This is the driven lever of a prosthetic foot. Sizes are from the ankle axis, forward and up. It straddles a frame 45 mm wide that reaches 29 mm ahead; thrust washers on the frame's flanks stand 47 mm apart. It must hold, without turning, an ankle shaft that enters from the far side: 10 mm across, stepping to 8 mm at 23.6 mm from the mid-plane on the near side.

Two leaf springs, 14 mm wide and 30.5 mm either side of centre, bolt up under it with M5 screws 49.5 mm ahead. Their seats are 12 mm below the axis. Each spring is pulled up with 0.94 kN, 93 mm behind the axis. A floor pad under the front takes 1.2 kN, 146 mm ahead and 64 down, sometimes on one edge only. Rubber bands pull up to 165 N on an M5 eye screw 139 mm ahead. Keep it light. Five a year.

The floor's 1.2 kN bends the lever with about 99 N m just ahead of the spring seats, and can also twist it. I mill it 70 mm wide from 76.2 mm 7075 plate, half from each side. Windows lighten it and leave an X between two side rails, which carries the twist.

Behind, it forks into two ears 5.4 mm thick, 47.2 apart, with the mouth flared to slip over the washers. The bores are 10 mm far and 8 near, so the shaft's step stops on the near ear. A 1.6 mm slit and an M2.5 screw clamp it there; 0.5 N m gives about 1 kN. The lug's seat runs out in a 2.5 mm radius, because only 3.4 mm of metal is left beside the bore.

The spring seats run from 25 to 63.5 mm, with M5 holes 11 deep. The front ends in a 5.6 mm radius that beds in the floor pad, a tab for the pad's screw, and a flat round the eye screw's M5 hole.

CAD program (build123d, mm):

```python
"""Toe."""

import functools
import math
from build123d import *

LEAD_IN = 0.3
SHAFT_D = 8
JOURNAL_D = 10
TOE_Y, EAR_Y, EAR_IN_Y, EAR_R = 35, 29, 23.6, 10
CROWN = (88, -2.4)  # where the two arcs of its back meet
TIP_X, TIP_Z, TIP_R = 142.7, -42.7, 5.6
BELLY = ((104, -23.5), (63.5, -13.6))
SEAT_Z, SEAT_X = -12, 25
SCOOP_R, SCOOP_NOSE, SCOOP_NOSE_R, SCOOP_SLOPE = 6.35, (26.5, -9.5), 2.5, 43
FORK = ((44, EAR_IN_Y), (84, 0))
SIDE_WINDOW = ((57, 22), (89, 1.5), (120, 29.5))
FRONT_WINDOW = ((96.5, 0), (128, 28), (136, 28))
WINDOW_TILT, WINDOW_SMALL_R, WINDOW_LARGE_R = 15, 2.5, 6
TAB_W, TAB_T, TAB_Z, TAB_END_X, TAB_SCREW_X = 13, 3.5, -40.3, 158, 153.3
SLIT_W, PINCH_X, PINCH_Z, PINCH_HOLE = 1.6, -6.4, -6.5, 2.7
PINCH_SEAT, PINCH_R = (-8.6, -4.1), 2.5  # the flat under the clamp screw's head, and the radius ahead of it
PINCH_Y = -(EAR_Y + EAR_IN_Y) / 2
MOUTH_X, MOUTH_L, MOUTH_FLARE = -7.5, 6, 1.5  # leads the fork over the thrust washers
HOOK_X = 139
HOOK_FLAT_W = 21
HOOK_THREAD = (5, 8)
SPRING_Y = 30.5
ROOT_SCREW_X = 49.5
ROOT_TAP = 11


def polar(r, angle, centre=(0, 0)):
    return Vector(centre[0] + r * math.cos(math.radians(angle)), centre[1] + r * math.sin(math.radians(angle)))


def heading(v):
    return math.degrees(math.atan2(v.Y, v.X))


def side(y):
    """The side view's plane at y; it looks toward -y."""
    return Plane.XZ.offset(-y)


def near(x, y, z, turn=0):
    """A place whose z points to the near side, and whose x and y are those of the side view."""
    return Pos(x, y, z) * Rot(90, 0, 0) * Rot(0, 0, turn)


def far(x, y, z):
    return Pos(x, y, z) * Rot(-90, 0, 0)


def corners(sketch, *points):
    return [sketch.vertices().sort_by_distance(p)[0] for p in points]


FOOT = (Align.CENTER, Align.CENTER, Align.MIN)
HEAD = (Align.CENTER, Align.CENTER, Align.MAX)
WINDOW_PLANE = Plane(Rot(0, WINDOW_TILT, 0))
CROWN_R = (CROWN[0] ** 2 + (EAR_R - CROWN[1]) ** 2) / (2 * (EAR_R - CROWN[1]))


def toe_outline():
    with BuildSketch() as outline:
        with BuildLine():
            back = TangentArc((0, EAR_R), CROWN, tangent=(1, 0))
            nose = TangentArc(back @ 1, polar(TIP_R, 45, (TIP_X, TIP_Z)), tangent=back % 1)
            tip = ThreePointArc(nose @ 1, polar(TIP_R, -45, (TIP_X, TIP_Z)), polar(TIP_R, -131, (TIP_X, TIP_Z)))
            ThreePointArc(tip @ 1, *BELLY)
            Polyline(BELLY[1], (BELLY[1][0], SEAT_Z), (SEAT_X, SEAT_Z), (0, -EAR_R))
            ThreePointArc((0, -EAR_R), (-EAR_R, 0), (0, EAR_R))
        make_face()
    return outline.sketch


def pinch_lug():
    """Fills out the near ear under its slit, to the edge of the clamp screw's seat"""
    edge = Vector(PINCH_SEAT[0], PINCH_Z)
    with BuildSketch() as lug:
        Polygon((0, 0), polar(EAR_R, heading(edge) - math.degrees(math.acos(EAR_R / edge.length))), edge, (0, PINCH_Z), align=None)
    return lug.sketch


def pinch_notch():
    """Room for the clamp screw's head"""
    with BuildSketch() as notch:
        with Locations((PINCH_SEAT[1] + PINCH_R, PINCH_Z)):
            RectangleRounded(2 * EAR_R, 2 * EAR_R, PINCH_R, align=Align.MAX)
    return notch.sketch


def scoop_outline():
    """What is taken off each side of the toe, to leave the ears."""
    top = polar(SCOOP_NOSE_R, 90 + SCOOP_SLOPE, SCOOP_NOSE)
    ahead = top + polar(60, SCOOP_SLOPE)
    with BuildSketch() as scoop:
        with BuildLine():
            ThreePointArc(top, polar(SCOOP_NOSE_R, 200, SCOOP_NOSE), polar(SCOOP_NOSE_R, 250, SCOOP_NOSE))
            low = PolarLine(polar(SCOOP_NOSE_R, 250, SCOOP_NOSE), 25, -20)
            Polyline(low @ 1, ((low @ 1).X, -50), (-30, -50), (-30, ahead.Y), ahead, top)
        make_face()
    return scoop.sketch


def toe_windows():
    """The fork and the three windows that leave an X between the side rails, on WINDOW_PLANE."""
    def on_plane(points, sign=1):
        return [(x * math.cos(math.radians(WINDOW_TILT)) - (EAR_R - x * x / 2 / CROWN_R) * math.sin(math.radians(WINDOW_TILT)), sign * y) for x, y in points]

    def both(points):
        return on_plane(points) + on_plane([p for p in points[::-1] if p[1]], -1)

    with BuildSketch() as windows:
        fork = both(((-30, EAR_IN_Y), *FORK))
        Polygon(*fork[::-1], align=None)
        fillet(corners(windows, fork[1], fork[3]), 4 * WINDOW_LARGE_R)
        fillet(corners(windows, fork[2]), WINDOW_LARGE_R)
        mouth = [(MOUTH_X, EAR_IN_Y), (MOUTH_X - MOUTH_L, EAR_IN_Y + MOUTH_FLARE), (fork[0][0], EAR_IN_Y + MOUTH_FLARE)]
        Polygon(*mouth, *[(x, -y) for x, y in mouth[::-1]], align=None)
        front = both(FRONT_WINDOW)
        Polygon(*front[::-1], align=None)
        fillet(corners(windows, front[0]), WINDOW_LARGE_R)
        fillet(corners(windows, *front[1:]), WINDOW_SMALL_R)
        for sign in (-1, 1):
            points = on_plane(SIDE_WINDOW, sign)
            Polygon(*points[::sign], align=None)
            fillet(corners(windows, points[1]), WINDOW_LARGE_R)
            fillet(corners(windows, points[0], points[2]), WINDOW_SMALL_R)
    return windows.sketch


HOOK = Pos(HOOK_X, 0, TAB_Z + TAB_T)


@functools.cache
def make_toe():
    with BuildPart() as scoop:
        extrude(side(-EAR_Y) * scoop_outline(), 3 * SCOOP_R)
        fillet(scoop.edges().group_by(Axis.Y)[-1], SCOOP_R)
    with BuildPart() as toe:
        extrude(side(0) * toe_outline(), TOE_Y, both=True)
        extrude(side(0) * pinch_lug(), EAR_Y)
        add([scoop.part, scoop.part.mirror(Plane.XZ)], mode=Mode.SUBTRACT)
        extrude(WINDOW_PLANE * toe_windows(), 60, both=True, mode=Mode.SUBTRACT)
        with BuildSketch(Plane.XY.offset(TAB_Z)) as tab:
            with Locations((TIP_X, 0)):
                Rectangle(TAB_END_X - TIP_X, TAB_W, align=(Align.MIN, Align.CENTER))
            fillet(tab.vertices().group_by(Axis.X)[-1], 3)
        extrude(amount=TAB_T)
        with Locations((TIP_X, 0, TIP_Z)):
            Box(TIP_R, TAB_W, TAB_Z - TIP_Z, align=(Align.MIN, Align.CENTER, Align.MIN))
        with Locations(HOOK):
            Box(2 * TAB_W, HOOK_FLAT_W, 2 * TAB_W, align=FOOT, mode=Mode.SUBTRACT)  # a flat for the hook's collar, and room to turn its eye
            Hole(HOOK_THREAD[0] / 2)  # M5
        with Locations((TAB_SCREW_X, 0, TAB_Z)):
            Hole(1.7)
        with Locations(near(0, 0, 0)):
            Hole(SHAFT_D / 2)
        with Locations(far(0, EAR_Y, 0)):
            Hole(JOURNAL_D / 2, EAR_Y)
            Cone(JOURNAL_D / 2, JOURNAL_D / 2 + LEAD_IN, LEAD_IN, align=HEAD, mode=Mode.SUBTRACT)
        Box(2 * EAR_R, TOE_Y, SLIT_W, align=(Align.MAX, Align.MAX, Align.CENTER), mode=Mode.SUBTRACT)
        extrude(side(0) * pinch_notch(), TOE_Y, mode=Mode.SUBTRACT)
        with Locations((PINCH_X, PINCH_Y, 0)):
            Cylinder(1.25, EAR_R, align=FOOT, mode=Mode.SUBTRACT)  # M2.5
            Cylinder(PINCH_HOLE / 2, EAR_R, align=HEAD, mode=Mode.SUBTRACT)
        with Locations(*[(ROOT_SCREW_X, sign * SPRING_Y, SEAT_Z) for sign in (-1, 1)]):
            Cylinder(2.5, ROOT_TAP, align=FOOT, mode=Mode.SUBTRACT)  # M5
    return toe.part


result = make_toe()
```
